This block is the tilting joint of a 20 kg robot wrist. It turns ±140° in a fork and holds the gears for tilt and tool rotation. Origin: wrist centre; y along the tilt axis, x toward the tool.

- Fork cheeks: inner faces at y = ±44.
- Side −y: bearing 60 × 78 × 10, clearance C4, from y = −26 outward, then a seal 70 × 78 × 5. A gear cup seats at y = −24 on eight M5, 24 mm circle, with a central 8 × 16 × 5 bearing. Peak torque 96 N m.
- Side +y: trunnion with 64 mm pilot, seated at y = 36 on six M4, 55 mm circle.
- Front: reducer with 79 mm pilot, seated at x = 43 on six M4, 71 mm circle. An 84 mm square nose joins at x = 46 on four M4, 70 mm square.
- Mitre gears meet at the origin, in grease kept apart from the tilt gear's.
- Underside, z = −42: the tilt's zero mark on two M3, 18 mm apart along x, centred at x = 16, y = 36.
- Up to 60 °C; 300 a year.

Both sides and the front carry precise seats and little metal is left between them, so I mill the body from a 6061-T6 block. A casting would need the same cuts. It is 84 mm wide, 2 mm clear of each cheek, and its back is a 42 mm radius about the tilt axis, so it turns without sweeping extra room.

A 9 mm wall between y = −24 and −15 separates the two grease rooms. It also carries the gear cup: 96 N m at 12 mm radius is 8 kN, or 1 kN for each M5. These threads run right through the wall, so their screws go in with threadlocker, which also seals one grease from the other.

Aluminium grows away from a steel bearing. The 78 mm seat is therefore bored 0.07 mm small. From 20 to 60 °C it loses about 78 × 40 × 12·10⁻⁶ = 0.037 mm, so 0.03 mm of grip remains. The body is warmed to 100 °C to take the ring.

A 36 mm bore from the side and a 29 mm bore from the front meet round the mitre gears. M6 ports let grease in and out.

The part in CadQuery (millimetres):

```python
"""Wrist body."""

import math
import cadquery as cq

LEAD_IN = 0.5
GRIP = 0.01  # a ball bearing is this tight on one ring, and slides on the other
RING_CORD, RING_GAP = 2, 1.6  # every O-ring is squeezed by a fifth
PITCH = {3: 0.5, 4: 0.7, 5: 0.8, 6: 1, 8: 1.25, 10: 1.5, 12: 1.75, 14: 2, 16: 2, 33: 2}
CENTRE = ((0, 0),)


def top(z, x=0, y=0):
    return cq.Plane((x, y, z), (1, 0, 0), (0, 0, 1))


def under(z, x=0, y=0):
    return cq.Plane((x, y, z), (1, 0, 0), (0, 0, -1))


def near(y, x=0, z=0):
    return cq.Plane((x, y, z), (1, 0, 0), (0, -1, 0))


def far(y, x=0, z=0):
    return cq.Plane((x, y, z), (1, 0, 0), (0, 1, 0))


def front(x, y=0, z=0):
    return cq.Plane((x, y, z), (0, 1, 0), (1, 0, 0))


def polar(r, angle):
    return r * math.cos(math.radians(angle)), r * math.sin(math.radians(angle))


def circle_of(n, pcd, start=0):
    return [polar(pcd / 2, start + 360 * k / n) for k in range(n)]


def square_of(w, h=None):
    return [(a * w / 2, b * (h or w) / 2) for a, b in ((1, 1), (-1, 1), (-1, -1), (1, -1))]


def pair_of(w):
    return [(-w / 2, 0), (w / 2, 0)]


def disc(plane, d, depth, at=CENTRE):
    return cq.Workplane(plane).pushPoints(at).circle(d / 2).extrude(-depth)


def ring_seat(face, bore):
    """The recess of a face O-ring."""
    return "spot", face, bore + 2 * RING_CORD, RING_GAP, CENTRE


def machine(body, table):
    """Cuts a piece's hole table."""
    for kind, face, d, depth, at in table.values():
        inward = face.zDir * -1
        body = body.cut(disc(face, d, depth, at))
        if kind == "tap":
            pitch = PITCH[d]
            body = body.cut(disc(face, round(d - pitch, 1), depth + 2 * pitch, at))
        if kind == "way":
            bottom = face.origin + inward * depth
            body = body.cut(cq.Workplane(obj=cq.Solid.makeCone(d / 2, 0, 0.3 * d, bottom, inward)))
        if kind == "seat":
            lead = cq.Solid.makeCone(d / 2 + LEAD_IN, d / 2, LEAD_IN, face.origin, inward)
            body = body.cut(cq.Workplane(obj=lead))
    return body


TWIST_GEAR_OD, TWIST_GEAR_SCREW = 79, 4  # size 17
TWIST_GEAR_BOLTS = [polar(35.5, a) for a in (45, 90, 135, 225, 270, 315)]
BEND_OUT_BOLTS, BEND_OUT_SCREW = circle_of(8, 24, 22.5), 5  # cup type, size 20
MARK_SCREWS = pair_of(18)  # each axis has a mark on either link; their notches meet at its zero
BEND_MARK_X = 16
WRIST_HALF, WRIST_FRONT = 42, 46
BEND_OUT_Y = 24
BEND_WALL = 9
WRIST_BEARING = (60, 78, 10)
WRIST_BEARING_Y = 26
WRIST_SHRINK = 0.07  # the seat is bored to IT6 and warmed to 100 C to take the outer ring, which it still grips at 60 C
PILOT_BEARING = (8, 16, 5)  # 688, which also centres the flexspline
TWIST_SEAT = front(WRIST_FRONT - 3)
TRUNNION_D, TRUNNION_Y = 64, 36
TRUNNION_BOLTS = circle_of(6, 55, 30)
NOSE_SCREWS = square_of(70)
WRIST_PLUG, WRIST_OUTLET = top(WRIST_HALF, 22), under(-WRIST_HALF, 6, 8)
BEND_OUTLET = under(-WRIST_HALF, 6, 5 - BEND_OUT_Y)  # the tilt gear's grease comes in from the fork's side, passes the teeth and leaves here
TRUNNION_RING = ring_seat(far(TRUNNION_Y), 40)
WRIST_MARK = under(-WRIST_HALF, BEND_MARK_X, WRIST_HALF - 6)
# kind, face, diameter, depth, places
WRIST_HOLES = {
    "wrist bearing seat": ("seat", near(-WRIST_HALF), WRIST_BEARING[1] - WRIST_SHRINK, WRIST_HALF - WRIST_BEARING_Y, CENTRE),
    "room for the flexspline": ("spot", near(-WRIST_BEARING_Y), 72, WRIST_BEARING_Y - BEND_OUT_Y, CENTRE),
    "pilot bearing seat": ("seat", near(-BEND_OUT_Y), PILOT_BEARING[1] - GRIP, PILOT_BEARING[2] / 2, CENTRE),
    "room for its inner ring": ("spot", near(PILOT_BEARING[2] / 2 - BEND_OUT_Y), 13, 1, CENTRE),
    "flexspline threads": ("thread", near(-BEND_OUT_Y), BEND_OUT_SCREW, BEND_WALL, BEND_OUT_BOLTS),
    "trunnion pilot": ("seat", far(WRIST_HALF), TRUNNION_D, WRIST_HALF - TRUNNION_Y, CENTRE),
    "O-ring recess": TRUNNION_RING,
    "gear chamber": ("spot", far(TRUNNION_Y), 36, TRUNNION_Y + BEND_OUT_Y - BEND_WALL, CENTRE),
    "trunnion threads": ("tap", far(TRUNNION_Y), 4, 9, TRUNNION_BOLTS),
    "twist reducer pilot": ("seat", front(WRIST_FRONT), TWIST_GEAR_OD, 3, CENTRE),
    "mitre gear way": ("spot", TWIST_SEAT, 29, 36, CENTRE),
    "twist case threads": ("tap", TWIST_SEAT, TWIST_GEAR_SCREW, 9.2, TWIST_GEAR_BOLTS),
    "nose threads": ("tap", front(WRIST_FRONT), 4, 10, NOSE_SCREWS),
    "grease inlet": ("thread", WRIST_PLUG, 6, 28, CENTRE),
    "grease outlet": ("thread", WRIST_OUTLET, 6, 27, CENTRE),
    "bend grease outlet": ("tap", BEND_OUTLET, 6, 10, CENTRE),
    "bend grease way": ("way", BEND_OUTLET, 5, 16, CENTRE),
    "bend grease link": ("drill", near(-BEND_OUT_Y, BEND_OUTLET.origin.x, 14 - WRIST_HALF), 4, BEND_OUT_Y + BEND_OUTLET.origin.y, CENTRE),
    "zero mark threads": ("tap", WRIST_MARK, 3, 5, MARK_SCREWS),
}

wrist = (
    cq.Workplane(near(0))
    .moveTo(0, -WRIST_HALF)
    .lineTo(WRIST_FRONT, -WRIST_HALF)
    .lineTo(WRIST_FRONT, WRIST_HALF)
    .lineTo(0, WRIST_HALF)
    .threePointArc((-WRIST_HALF, 0), (0, -WRIST_HALF))
    .close()
    .extrude(WRIST_HALF, both=True)
)

result = machine(wrist, WRIST_HOLES)
```
